Three hundred of these bases a year carry a robot arm that lifts 210 kg, and weighs 1,270 kg with its base, on a 1,200 mm square plinth, on M20 anchors in a dusty hall, against 28 kN m of tilt and 7.8 kN m of twist. From the floor and the upright turning axis, the first reducer's fixed output, 320 across, lands at 255 with 18 M16 screws on a 270 circle round a 90 cable tube; its case turns above, 380 across from 266 and 440 from 322, and the turret from 352. A stop peg under the turret, 50 across and 280 from the axis, reaches down to 294 and sweeps over the base. A stop lever, 40 thick with a foot 79 wide, swings on a 16 pin at 50, 250 to 290 ahead of the axis, and needs holding at 12° either way against 15 kN m; a connector panel, 322 by 150, and a hatch, 320 by 86, close the rear at 480 and 513, with eight M6 screws each.

Tilt asks for a wide stance, and the cables for a hollow middle, so I make a cone with four diagonal feet. Their eight bolts lie at about 458 radius, and 28 kN m puts 15 kN on the worst one. At this volume a cored sand casting suits the shape, with 15 mm walls, but only 8 over the notch in the front.

The deck is 27 thick under the reducer's seat, and the M16 screws pass through it from below. A collar round the reducer leaves 8 mm beside its case and ends 4 mm under the turret.

The stop lever stands in a notch in the front, in a milled slot 86 wide. Held over some 55 mm of height, 15 kN m pries the slot with about 270 kN. I therefore leave a solid block round it, 47 thick on either side, and choose ductile iron. A box behind the cone takes the panel and hatch, and opens into the hollow middle. The floor face, the deck's underside, where the M16 heads bear, the panel and hatch faces, seats, slot, holes and threads are machined; the rest stays as cast and is painted.

The part in build123d (millimetres):

```python
"""Base."""

from functools import cache
from math import acos, cos, hypot, radians, sin, tan
from typing import NamedTuple
from build123d import *

def top(z, x=0, y=0):
    return Plane((x, y, z), (1, 0, 0), (0, 0, 1))


def under(z, x=0, y=0):
    return Plane((x, y, z), (1, 0, 0), (0, 0, -1))


def near(y, x=0, z=0):
    """A face that looks to -y; its coordinates are x and z."""
    return Plane((x, y, z), (1, 0, 0), (0, -1, 0))


def far(y, x=0, z=0):
    return Plane((x, y, z), (1, 0, 0), (0, 1, 0))


def front(x, y=0, z=0):
    """A face that looks to +x, ahead; its coordinates are y and z."""
    return Plane((x, y, z), (0, 1, 0), (1, 0, 0))


def polar(r, angle, aside=0):
    c, s = cos(radians(angle)), sin(radians(angle))
    return (r * c - aside * s, r * s + aside * c)


def ring(r, count, start=0):
    return [polar(r, start + 360 * k / count) for k in range(count)]


def groups(r, count, step, middles):
    return [polar(r, a + step * (k - (count - 1) / 2)) for a in middles for k in range(count)]


def grid(xs, ys):
    return [(x, y) for x in xs for y in ys]


def oblong(x0, x1, y0, y1, r=0):
    return [(x0, y0, r), (x1, y0, r), (x1, y1, r), (x0, y1, r)]


PITCH = {3: 0.5, 4: 0.7, 5: 0.8, 6: 1, 8: 1.25, 10: 1.5, 12: 1.75, 16: 2, 20: 2.5, 24: 3}
FINE = {10: 1, 12: 1.5, 16: 1.5, 22: 1.5}  # pitches of ports to ISO 9974-1 and of screw plugs
CLEAR = {3: 3.4, 4: 4.5, 5: 5.5, 6: 6.6, 8: 9, 10: 11, 12: 13.5, 16: 17.5, 20: 22}
HEAD = {3: 5.5, 4: 7, 5: 8.5, 6: 10, 8: 13, 10: 16, 12: 18, 16: 24}
CENTRE = [(0, 0)]
LEAD_IN = 0.8  # chamfer at the mouth of every seat
SLIP = 0.04  # taken off a spigot or shaft that slides into its seat
DOWEL = (10, 24)  # clocks each link on its reducer
DOWEL_SLOT, DOWEL_DEPTH = (DOWEL[0] + 3, DOWEL[0] + SLIP), 13  # takes its free end: length and width, depth


class Holes(NamedTuple):
    """Like holes in one face. kind: drill, tap, ream, slot (for a dowel) or seat (milled, with a flat floor and a lead-in)."""

    face: Plane
    points: list
    kind: str
    d: float
    depth: float
    through: bool = False
    sunk: tuple = (0, 0)  # counterbore: diameter, depth
    back: bool = False  # the mouth looks against the face's normal
    sink: float = 0  # countersink of a drilled hole: diameter
    cone: float = 140  # the drill's angle
    past: float = 1.5  # how far the drill goes past the reamer
    fine: bool = False

    @property
    def pitch(self):
        return (FINE if self.fine else PITCH)[self.d] if self.kind == "tap" else 0

    @property
    def mouths(self):
        way = -self.face.z_dir if self.back else self.face.z_dir
        return [Plane(self.face.from_local_coords(p), self.face.x_dir, way) for p in self.points]

    @property
    def core(self):
        """Diameter and depth of the drill that goes first."""
        if self.kind == "tap":
            return round(self.d - self.pitch + 0.01, 1), self.depth + 2 * self.pitch
        return (round(self.d - 0.3, 1), self.depth + self.past) if self.kind == "ream" else (self.d, self.depth)

    @property
    def profile(self):
        r, (sunk_d, sunk) = self.d / 2, self.sunk
        if self.kind == "seat":
            return [(0, 0), (r + LEAD_IN, 0), (r, -LEAD_IN), (r, -self.depth), (0, -self.depth)]
        points = [(0, 0), *([(sunk_d / 2, 0), (sunk_d / 2, -sunk)] if sunk else []), *([(self.sink / 2, 0), (r, r - self.sink / 2)] if self.sink else [(r, -sunk)]), (r, -self.depth)]
        if self.through:
            return [*points, (0, -self.depth)]
        core_d, deep = self.core
        tail = [(core_d / 2, -self.depth), (core_d / 2, -deep)] if deep > self.depth else []
        return [*points, *tail, (0, -deep - core_d / 2 / tan(radians(self.cone / 2)))]


IN_JIG = {"cone": 118, "past": 0}  # for blind holes made on the drill press


def tapped(face, points, m, depth, **more):
    return Holes(face, points, "tap", m, depth, **more)


def ported(face, points, m, depth, **more):
    return tapped(face, points, m, depth, fine=True, **more)


def cleared(face, points, m, depth, sunk=0, **more):
    return Holes(face, points, "drill", CLEAR[m], depth, True, (HEAD[m] + 2, sunk), **more)


def reamed(face, points, d, depth, **more):
    return Holes(face, points, "ream", d, depth, **more)


def slotted(face, point, depth, toward=(0, 0), **more):
    """A dowel's slot points to the pilot or the other dowel, so that it clocks the piece whatever their distance."""
    middle = face.from_local_coords(point)
    return Holes(Plane(middle, middle - face.from_local_coords(toward), face.z_dir), CENTRE, "slot", DOWEL_SLOT[1], depth, **more)


def seat(face, d, depth, points=CENTRE, **more):
    return Holes(face, points, "seat", d, depth, **more)


ZERO_PIN = 8


def zero_hole(face, point, depth=12, **more):
    """For the mastering pin, which passes from one link into the next only when their axis stands at zero"""
    return reamed(face, [point], ZERO_PIN, depth, **more)


DRAFT = 1.5  # on sand castings
J1_OUTLET = (104, 120)  # where J1's grease leaves the carrier: radius, angle


class Reducer(NamedTuple):
    """Two-stage cycloidal unit. z = 0 is the seat of the case's flange, +z the output side."""

    flange: tuple  # radius, thickness
    tail: tuple  # radius, length
    nose: tuple  # radius, z of its end
    output: tuple  # radius, z of its face
    race: tuple  # main bearings: inner radius, outer radius, width
    case_m: int
    case_screws: list
    output_m: int
    output_screws: list
    thread: float  # depth of the output's threads; 0: the screws pass through
    dowel: tuple
    hollow: list  # the carrier's middle, from the tail to the output: radius, z
    recess: float = 0  # depth at which the output's screws begin
    spare: list = ()  # plain holes in the case's flange


J1 = Reducer((220, 30), (190, 24), (190, 86), (160, 97), (156, 176, 20), 12, ring(205, 16, 11.25), 16, groups(135, 6, 15, (60, 180, 300)), 32, polar(135, 0),
             [(80.5, -24), (80.5, 8), (50, 8), (50, 97)])
SKIRT_R, SKIRT_H, FOOT_R, FOOT_HALF = 398, 32, 556, 197
CONE = ((352, 48), (231, 252))
COLLAR_R, BASE_TOP, DECK_Z, DECK_UNDER = 243, 348, 260, 228
BASE_WALL = 15
NOTCH = (195, 103, 95, 252)  # in the front of the cone: back wall, half width, floor, roof
BOX_HALF, BOX_TOP, BOX_X, SILL_X = 165, 308, -480, -513
BOX_ROOT = ((-170, 226), (-200, 225))  # where the box's roof ends in the cone's wall, outside and inside: x, z
TURRET_Z = 352  # its underside, the seat of the J1 reducer's case
J1_FACE = TURRET_Z - J1.output[1]
FOOT_ANGLES = (45, 135, 225, 315)
PANEL_SCREWS = grid((-150, -52, 52, 150), (172, 294))
HATCH_SCREWS = grid((-148, -50, 50, 148), (40, 110))
PANEL_WINDOW, HATCH_WINDOW = oblong(-138, 138, 182, 286, 12), oblong(-134, 134, 48, 102, 10)
TUBE_R = 45
BASE_CLAMP = (-300, 170)  # on the connector box's far wall: x, z
DECK_SEAL, DECK_MIDDLE = 230, (DECK_UNDER + J1_FACE) / 2  # the O-ring under the J1 carrier lies inside its screws
DRAIN_R = 246  # face of the drain's boss
DRAIN = Plane((*polar(DRAIN_R, J1_OUTLET[1]), DECK_MIDDLE), (0, 0, 1), (*polar(1, J1_OUTLET[1]), 0))
J1_ZERO = (0, 236)
LEVER_X = 250
LEVER_Z = 50
LEVER_T = 40
LEVER_PIN, LEVER_BOSS_X = (16, 140), 364  # the pin only guides the lever, whose hole is 1 wider
LEVER_LOCK_X, LEVER_LOCK = 310, (8, 30)  # a set screw from the notch's floor keeps the pin in
SLOT_X, SLOT_HALF, SLOT_RELIEF = (LEVER_X - 0.5, LEVER_X + LEVER_T + 0.5), 43, 10  # the cutter runs on past the slot's corners
STOP_BLOCK = (208, 90)  # round the slot, under the notch's floor: back, half width. The base is of ductile iron, for the lever pries the slot with 270 kN
BASE_CUTS = {
    "carrier seat": seat(top(DECK_Z), 2 * J1.output[0], DECK_Z - J1_FACE),
    "tube seat": seat(under(DECK_UNDER), 2 * TUBE_R, J1_FACE - DECK_UNDER),
    "carrier screws": cleared(under(DECK_UNDER), J1.output_screws, 16, J1_FACE - DECK_UNDER),
    "carrier dowel": slotted(under(J1_FACE), J1.dowel, DOWEL_DEPTH, back=True),
    "floor bolts": Holes(top(SKIRT_H), [polar(452, a, s) for a in FOOT_ANGLES for s in (-75, 75)], "drill", CLEAR[20], SKIRT_H, True, (42, 2)),  # 8 x M20
    "floor pins": reamed(top(SKIRT_H), [polar(500, a) for a in FOOT_ANGLES[::2]], 20, SKIRT_H, through=True),
    "eyebolts": tapped(top(SKIRT_H), [polar(440, a) for a in FOOT_ANGLES], 20, SKIRT_H, through=True),  # the folded robot is slung from four M20 eyebolts
    "clamp": tapped(far(BOX_HALF, *BASE_CLAMP), CENTRE, 10, BASE_WALL, through=True),
    "drain way": Holes(DRAIN, CENTRE, "drill", 14, DRAIN_R - J1_OUTLET[0] + 6, **IN_JIG),
    "drain": ported(DRAIN, CENTRE, 16, 14),
    "outlet": Holes(top(J1_FACE), [polar(*J1_OUTLET)], "drill", 10, J1_FACE - DECK_MIDDLE),
    "stop pin": reamed(front(LEVER_BOSS_X, 0, LEVER_Z), CENTRE, LEVER_PIN[0], LEVER_PIN[1] + 1, **IN_JIG),
    "stop lock": tapped(top(NOTCH[2], LEVER_LOCK_X), CENTRE, LEVER_LOCK[0], NOTCH[2] - LEVER_Z - 5, through=True),
    "zero": zero_hole(top(BASE_TOP), J1_ZERO),
    "earth": tapped(under(DECK_UNDER, -90, -42), CENTRE, 6, 14),
    "panel screws": tapped(front(BOX_X), PANEL_SCREWS, 6, 12, back=True),
    "hatch screws": tapped(front(SILL_X), HATCH_SCREWS, 6, 13, back=True),
}


def outline(points):
    """A closed sketch through corners (x, y) or (x, y, radius)."""
    corners, ends = [Vector(p[0], p[1]) for p in points], []
    for k, (p, here) in enumerate(zip(points, corners)):
        r = p[2] if len(p) > 2 else 0
        a, b = (corners[k - 1] - here).normalized(), (corners[(k + 1) % len(corners)] - here).normalized()
        half = acos(max(-1, min(1, a.dot(b)))) / 2
        ends.append((here + a * (r / tan(half)), here + (a + b).normalized() * (r / sin(half) - r), here + b * (r / tan(half))) if r else (here,))
    edges = []
    for this, following in zip(ends, ends[1:] + ends[:1]):
        if len(this) == 3:
            edges.append(Edge.make_three_point_arc(*this))
        if (this[-1] - following[0]).length > 1e-5:
            edges.append(Edge.make_line(this[-1], following[0]))
    face = Face(Wire(edges))
    return face if face.normal_at().Z > 0 else -face


def prism(face, sketch, height, draft=0, mode=Mode.ADD):
    """Extrudes a sketch, or a list of corners, out of a face."""
    sketch = outline(sketch) if isinstance(sketch, list) else sketch
    return extrude(face * sketch, abs(height), dir=face.z_dir * (height / abs(height)), taper=draft, mode=mode)


def spun(face, profile, mode=Mode.ADD):
    """Revolves a profile of (radius, height) about a face's normal."""
    return revolve(face * (Plane.XZ * outline(profile)), Axis(face.origin, face.z_dir), mode=mode)


def rod(face, r, z0, z1, mode=Mode.ADD, bore=0):
    return spun(face, oblong(bore, r, z0, z1), mode)


def machine(*patterns):
    """Cuts patterns of holes, slots and seats."""
    for holes in patterns:
        if holes.kind == "slot":
            cutter = Solid.extrude(outline(centred(DOWEL_SLOT, holes.d / 2)), (0, 0, -holes.depth))
        else:
            cutter = Solid.revolve(Plane.XZ * outline(holes.profile), 360, Axis.Z)
        add([cutter.moved(mouth.location) for mouth in holes.mouths], mode=Mode.SUBTRACT)


def box_profile(inset):
    """The connector box behind the base, seen from the side."""
    face, (x, z) = 18 * bool(inset), BOX_ROOT[bool(inset)]
    return [(x, 28 + inset), (SILL_X + face, 28 + inset), (SILL_X + face, 120), (BOX_X + face, 158), (BOX_X + face, BOX_TOP - inset), (-345, BOX_TOP - inset, 20), (x, z)]


def cone_at(z):
    (r0, z0), (r1, z1) = (CONE[0][0] + 11, SKIRT_H - 2), CONE[1]
    return r0 + (r1 - r0) * (z - z0) / (z1 - z0)


@cache
def base_skin():
    with BuildPart() as skin:
        spun(top(0), [(0, 0), (SKIRT_R, 0), (SKIRT_R - 1, SKIRT_H - 2, 6), (CONE[0][0] + 11, SKIRT_H - 2, 24), (*CONE[1], 12), (228, 268, 6), (COLLAR_R, 282, 4), (COLLAR_R, BASE_TOP), (0, BASE_TOP)])
        foot = [(250, -FOOT_HALF + 10), (445, -FOOT_HALF, 25), (FOOT_R, -42, 25), (FOOT_R, 42, 25), (445, FOOT_HALF, 25), (250, FOOT_HALF - 10)]
        with BuildPart(mode=Mode.PRIVATE) as pad:
            prism(top(0), foot, SKIRT_H, DRAFT)
            fillet(pad.edges().group_by(Axis.Z)[-1], 6)
        add([pad.part.rotate(Axis.Z, a) for a in FOOT_ANGLES])
        with BuildPart() as box:
            prism(near(BOX_HALF), box_profile(0), 2 * BOX_HALF)
            fillet([e for e in box.edges() if abs(e.center().Y) > BOX_HALF - 1 and e.center().Z > 245 and BOX_X + 1 < e.center().X < -201], 8)
        with BuildPart(mode=Mode.SUBTRACT) as notch:
            prism(front(NOTCH[0]), oblong(-NOTCH[1], NOTCH[1], *NOTCH[2:], 10), 200)
            fillet(notch.faces().sort_by(Axis.X)[0].edges(), 8)
        fillet([e for e in skin.edges(Select.LAST) if abs(hypot(e.center().X, e.center().Y) - cone_at(e.center().Z)) < 1 and e.center().Z < NOTCH[3] - 20], 6)
        spun(front(LEVER_BOSS_X, 0, LEVER_Z), [(0, -30), (17, -30), (15, 0, 2), (0, 0)])
        spun(DRAIN, [(0, -24), (18, -24), (16, 0, 2), (0, 0)])
    return skin.part


@cache
def base_room():
    with BuildPart() as room:
        spun(top(0), [(0, -5), (CONE[0][0] - 6, -5), (CONE[0][0] - 8, 32, 20), (CONE[1][0] - 3, DECK_UNDER, 10), (0, DECK_UNDER)])
        prism(front(NOTCH[0] - BASE_WALL), oblong(-NOTCH[1] - BASE_WALL, NOTCH[1] + BASE_WALL, NOTCH[2] - BASE_WALL, 300, 20), 200, mode=Mode.SUBTRACT)
        prism(top(-5), oblong(STOP_BLOCK[0], SKIRT_R, -STOP_BLOCK[1], STOP_BLOCK[1], 25), NOTCH[2], mode=Mode.SUBTRACT)
        with BuildPart() as box:
            prism(near(BOX_HALF - BASE_WALL), box_profile(BASE_WALL), 2 * (BOX_HALF - BASE_WALL))
            rod(top(0), COLLAR_R + 2, DECK_UNDER - 4, BASE_TOP, Mode.SUBTRACT)
        prism(front(BOX_X - 6), PANEL_WINDOW, 30)
        prism(front(SILL_X - 6), HATCH_WINDOW, 30)
        spun(top(0), [(0, DECK_Z), (211, DECK_Z, 10), (213, 284, 8), (227, 298, 8), (228, BASE_TOP + 5), (0, BASE_TOP + 5)])
        rod(top(0), TUBE_R - 3, DECK_UNDER - 1, DECK_Z + 1)
    return room.part


SEAL_GROOVE = (2.4, 4)


def centred(size, r, x=0, y=0):
    return oblong(x - size[0] / 2, x + size[0] / 2, y - size[1] / 2, y + size[1] / 2, r)


def seal_groove(bore):
    """A face groove under z = 0 for an O-ring."""
    return oblong(bore / 2 - 0.6, bore / 2 + SEAL_GROOVE[1] - 0.4, -SEAL_GROOVE[0], 0)


with BuildPart() as base:
    add(base_skin())
    add(base_room(), mode=Mode.SUBTRACT)
    prism(top(0), oblong(*SLOT_X, -SLOT_HALF, SLOT_HALF), NOTCH[2] + 1, mode=Mode.SUBTRACT)
    for y in (-SLOT_HALF, SLOT_HALF - 2 * SLOT_RELIEF):
        prism(top(0), oblong(SLOT_X[0] - SLOT_RELIEF, SLOT_X[1] + SLOT_RELIEF, y, y + 2 * SLOT_RELIEF, SLOT_RELIEF), NOTCH[2] + 1, mode=Mode.SUBTRACT)
    machine(*BASE_CUTS.values())
    spun(top(J1_FACE), seal_groove(DECK_SEAL), Mode.SUBTRACT)

result = base.part
```
